- Inside a small motor, soldered joints at 48 V face the bare aluminium floor of the rear shield, 4.6 mm away. This part keeps a loose wire end or solder spike from reaching the metal.
- The floor is flat and octagonal, about 35.3 mm across the flats inside its corner radius.
- In its middle stands the bearing's hub, about 22 mm across with its foot radius.
- A connector window, 13.6 mm wide at the floor, lies above the hub, from about 13.9 to 18.9 mm above the axis. It must stay free.
- It must stay in place with no screws, for the motor's life.
- The floor reaches about 106 °C.
- One a motor, 20,000 a year.

Only a thin barrier is needed, since 4.6 mm of air already separates the joints from the floor. Polyester film, PET, 0.25 mm thick, does that at this temperature and takes up little of the distance. It is self-adhesive, so it needs no fastening.

The outline is an octagon of 34.8 mm, which stays on the flat part of the floor; on the corner radius it would lift. The 24 mm hole clears the hub's foot by about 1 mm a side. But the outline has only about 0.25 mm a side on the flat floor, and the gap 0.2 mm a side at the connector window. That is too little for laying by eye, so a simple placing tool, centred in the hub's bore and keyed in the window, sets the film down.

The connector window reaches past the edge of the flat floor, so the ring is simply cut open there, 14 mm wide. It has only plain edges, and one stroke of a steel-rule die cuts it.

The part in FreeCAD (millimetres):

```python
"""Insulating film."""

from math import cos, radians
import FreeCAD as App
import Part
from FreeCAD import Vector

FRAME = 42.0
POCKET_R = 2.0
FILM_T, FILM_AF, FILM_BORE, FILM_GAP = 0.25, 34.8, 24.0, 14.0


def outline(across, corner, radius, height):
    """A square plate with cut and rounded corners."""
    a = across / 2
    b = a - corner
    points = [
        Vector(a, -b, 0), Vector(a, b, 0),
        Vector(b, a, 0), Vector(-b, a, 0),
        Vector(-a, b, 0), Vector(-a, -b, 0),
        Vector(-b, -a, 0), Vector(b, -a, 0),
    ]
    face = Part.Face(Part.makePolygon(points + points[:1]))
    plate = face.extrude(Vector(0, 0, height))
    uprights = [e for e in plate.Edges if abs(e.CenterOfMass.z - height / 2) < 1e-6]
    return plate.makeFillet(radius, uprights)


def octagon(across, height, radius=POCKET_R):
    return outline(across, across - across * cos(radians(45)), radius, height)


film = octagon(FILM_AF, FILM_T)

# The bore's seam is turned into the gap, so its wall stays one face
bore = Part.makeCylinder(FILM_BORE / 2, FILM_T + 2, Vector(0, 0, -1))
bore.rotate(Vector(0, 0, 0), Vector(0, 0, 1), 90)
gap = Part.makeBox(FILM_GAP, FRAME, FILM_T + 2, Vector(-FILM_GAP / 2, 0, -1))

result = film.cut(bore).cut(gap).removeSplitter()
Part.show(result)
```
